One side of a sliding arm's housing is wanted, closing at the arm's middle plane on a back half that has 2.5 mm pilot holes for screws and a tongue 1.1 mm long, set 1.3 mm in from the outline along roof and ends. From the arm's rear end and underside, that outline is 235.5 mm long and 59.5 mm high at the rear, 47 mm from 60 to 189.5 mm, and 90.5 mm from 199.5 mm to the tip; the pilot holes lie at (6.5, 23), (178, 34.5) and (206.5, 70) mm, the first two behind upright frame webs 3.4 mm thick. Inside, a fixed circuit board slides past 14.3 mm from the middle plane on supports that enter from below; outside, a channel wall stands at 19.2 mm. Users may press 10 N down on the tip, wiping is with 70% ethanol, and 3,000 are made a year.

The shell covers moving parts and passes a push on the nose into the frame. It is a PC-ABS moulding with 2.5 mm walls, a tool that 3,000 a year pays for. At 17.5 mm deep it clears the board by 0.7 mm inside and the channel by 1.7 mm outside.

The underside is open between the end walls, and the supports travel through it. Its edge leans 3° so that the mould's steel shuts there without scraping.

Two screw bosses clamp the frame's webs, and a third pulls the halves together at the nose. Pressing 10 N on the tip puts 10 × 229 / 171.5 = 13 N on the front web; even if this half took it all, the 6.6 mm boss would see about 7 MPa.

The screw heads' recesses, 2.4 mm deep, nearly pierce the wall, so 9 mm pads thicken it from inside. Along roof and ends a 1.1 mm lip laps over the back half's tongue and aligns the seam.

The model, in CadQuery:

```python
"""Front shell. x = 0 lies 24 mm in front of the arm's rear end, y = 0 on the middle plane, z = 0 at the underside."""

import math
import cadquery as cq

SHUT_OFF = 3
CORNER_R = 1
WALL = 2.5
ARM_Y, ARM_REAR, ARM_TIP, SHELL_DRAFT = 17.5, -24, 211.5, 2
HUMP_H, WAIST_H, TOWER_H = 59.5, 47, 90.5
ARM_TOP = [(ARM_TIP, TOWER_H), (175.5, TOWER_H), (165.5, WAIST_H), (36, WAIST_H), (31.5, HUMP_H), (ARM_REAR, HUMP_H)]
SHELL_SCREWS, SCREW_SEAT = [(-17.5, 23), (154, 34.5), (182.5, 70)], 15.1
CAST_DRAFT = 1.5
BUSHES_X = (-10, 42)
BEAM_TOP = 28
EYE_Y = 1.7
REAR_STOP = BUSHES_X[0]


def tan(degrees):
    return math.tan(math.radians(degrees))


def peg(d, height, draft=1):
    """A round post on z = 0 that narrows toward its free end; a negative height hangs down."""
    return cq.Solid.makeCone(
        d / 2, d / 2 - abs(height) * tan(draft), abs(height), cq.Vector(0, 0, 0), cq.Vector(0, 0, height)
    )


def block(x0, x1, half_y, z, height, draft=1):
    """A drafted block on the x axis, rooted at z; a negative height hangs down."""
    root = cq.Plane(origin=((x0 + x1) / 2, 0, z), xDir=(1, 0, 0), normal=(0, 0, height))
    return cq.Workplane(root).rect(x1 - x0, 2 * half_y).extrude(abs(height), taper=draft)


def at_screws(solid, depth, screws=SHELL_SCREWS):
    """The solid at each screw, with its z = 0 at y = -depth and its z axis along -y."""
    return (
        cq.Workplane("XZ", origin=(0, -depth, 0))
        .pushPoints(screws)
        .eachpoint(lambda loc: solid.moved(loc), True)
    )


def arm_outline(inset, bottom):
    corners = [(ARM_REAR, bottom - inset), (ARM_TIP, bottom - inset), *ARM_TOP]
    wire = cq.Wire.makePolygon([cq.Vector(x, 0, z) for x, z in corners], close=True)
    if inset:
        wire = wire.offset2D(-inset, "intersection")[0]
    face = cq.Face.makeFromWires(wire)
    face = face.fillet2D(3 + inset, [v for v in face.Vertices() if 1 < v.Z < WAIST_H + 1])
    face = face.fillet2D(max(3 - inset, 2), [v for v in face.Vertices() if v.Z > HUMP_H - 4])
    return cq.Workplane("XZ").add(face.outerWire()).toPending()


def shell_body():
    body = (
        arm_outline(0, 0)
        .extrude(ARM_Y, taper=SHELL_DRAFT)
        .faces("<Y")
        .edges("not <Z")
        .fillet(1.8)
    )
    # the mould shuts along the open underside
    underside = (
        cq.Workplane("YZ", origin=(ARM_REAR - 1, 0, 0))
        .polyline([(1, -tan(SHUT_OFF)), (1, -5), (-20, -5), (-20, 20 * tan(SHUT_OFF))])
        .close()
        .extrude(ARM_TIP - ARM_REAR + 2)
    )
    return body.cut(underside)


def shell_half():
    """The hollow half on the -y side with its three bosses, open below."""
    room = (
        arm_outline(WALL, -5)
        .extrude(ARM_Y - WALL, taper=SHELL_DRAFT)
        .faces("<Y")
        .edges("not <Z")
        .fillet(CORNER_R)
    )
    rib = block(-5.5, -1.5, 0.8, 0, WALL - ARM_Y + EYE_Y + 0.5, 0.6).val()
    half = (
        shell_body()
        .cut(room)
        .union(at_screws(peg(6.6, WALL - ARM_Y, 0.6), ARM_Y - WALL))
        .union(at_screws(rib, ARM_Y - WALL, SHELL_SCREWS[:1]))
    )
    for eye in frame_eyes():
        half = half.cut(eye)
    return half


def shell_lap(inset, gap, depth):
    """The band along roof and ends in which the two shells overlap, widened by the gap."""
    outer = arm_outline(inset, -5).offset2D(gap, "intersection").extrude(depth)
    inner = arm_outline(WALL, -8).offset2D(-gap, "intersection").extrude(depth)
    below = (
        cq.Workplane("XZ", origin=((ARM_REAR + ARM_TIP) / 2, 0, -4 - gap))
        .rect(ARM_TIP - ARM_REAR, 10)
        .extrude(depth)
    )
    return outer.cut(inner).cut(below)


def frame_eyes():
    """The two upright webs that the shells' bosses clamp."""
    (x1, _), (x2, _) = SHELL_SCREWS[:2]
    return [
        block(x1 - 3.4, REAR_STOP - 2, EYE_Y, BEAM_TOP, -10, CAST_DRAFT),
        block(x2 - 5.5, x2 + 5.5, EYE_Y, BEAM_TOP, 11, CAST_DRAFT),
    ]


result = (
    shell_half()
    .cut(shell_lap(1.2, 0.1, 1.3))
    .union(at_screws(peg(9, -1.5), ARM_Y - WALL))
    .cut(at_screws(peg(6.8, SCREW_SEAT - ARM_Y, 3), ARM_Y))
    .cut(at_screws(peg(3.5, -ARM_Y, 0.5), ARM_Y))
)
```
